On the robot's wrist, a motor housing is open at the top, and a circuit board in a sealed cover sits above it. One piece should close the housing and be the floor under the board.

x is forward from the wrist's pitch axis, y across from the middle. The housing's top reaches from x -104 to 40, y ±41. The cover reaches from x -104 to 60, y ±41, with 4 mm corners, and seals on a gasket 6 mm wide inside its edge. Four M4 screws at x -98.5 and 34.5, y ±35.5 go through the cover and this part into the housing. Between this part and the housing there is no gasket; that joint is bedded in silicone sealant. The board, 120 × 50, stands on 6 mm spacers with M3 screws at x -85 and 27, y ±21. The motor's seven thin leads come up at x -93, y 0. IP65, little load, 20 a year.

The cover is 20 mm longer than the housing, so the gasket's front stretch has nothing under it but this piece. A flat, stiff sheet is needed there: 3 mm 5052 aluminium, laser-cut to the cover's outline, 164 × 82 mm with 4 mm corners.

The same 3 mm takes the board's four M3 screws directly, in six turns of thread, so no nuts have to be reached inside the housing. These holes are drilled and tapped after cutting. The four M4 screws pass through 4.5 mm holes.

The leads rise through a window 11 × 26 mm with rounded corners, x -98 to -87. Its rear edge stops exactly where the gasket's 6 mm band ends, so the seal stays whole. Its front edge reaches 2 mm under the board, which the 6 mm spacers keep clear.

CAD program (CadQuery, mm):

```python
"""Wrist deck."""

import cadquery as cq

SEAL_RIM = 6
WRIST_BOARD = (120, 50)
ROLL_BOX = (-104, 40, 41, 35)
WRIST_LID_SCREWS = [(x, y) for x in (ROLL_BOX[0] + 5.5, ROLL_BOX[1] - 5.5) for y in (5.5 - ROLL_BOX[2], ROLL_BOX[2] - 5.5)]
WRIST_FRONT = 60
WRIST_BOARD_X = -29
CLEAR = {3: 3.4, 4: 4.5, 5: 5.5, 6: 6.6, 8: 9, 10: 11}
SIDES = (-1, 1)


def corners(size, inset=4):
    return [(a * (size[0] / 2 - inset), b * (size[1] / 2 - inset)) for a in SIDES for b in SIDES]


def moved(points, by):
    return [(x + by[0], y + by[1]) for x, y in points]


def block(x0, x1, y0, y1, z0, z1, r):
    return (
        cq.Workplane("XY", origin=(x0, y0, z0))
        .box(x1 - x0, y1 - y0, z1 - z0, centered=False)
        .edges("|Z")
        .fillet(r)
    )


WRIST_BOARD_SCREWS = moved(corners(WRIST_BOARD), (WRIST_BOARD_X, 0))


def make_wrist_deck():
    """Closes the roll housing, and is the floor of the wrist board's box."""
    x0, _, y, _ = ROLL_BOX
    return (
        block(x0, WRIST_FRONT, -y, y, 0, 3, 4)
        .faces(">Z")
        .workplane(origin=(0, 0, 0))
        .pushPoints(WRIST_LID_SCREWS)
        .hole(CLEAR[4])
        .faces(">Z")
        .workplane(origin=(0, 0, 0))
        .pushPoints(WRIST_BOARD_SCREWS)
        .hole(3)
        .cut(block(x0 + SEAL_RIM, x0 + 17, -13, 13, 0, 3, 4))
    )


result = make_wrist_deck()
```
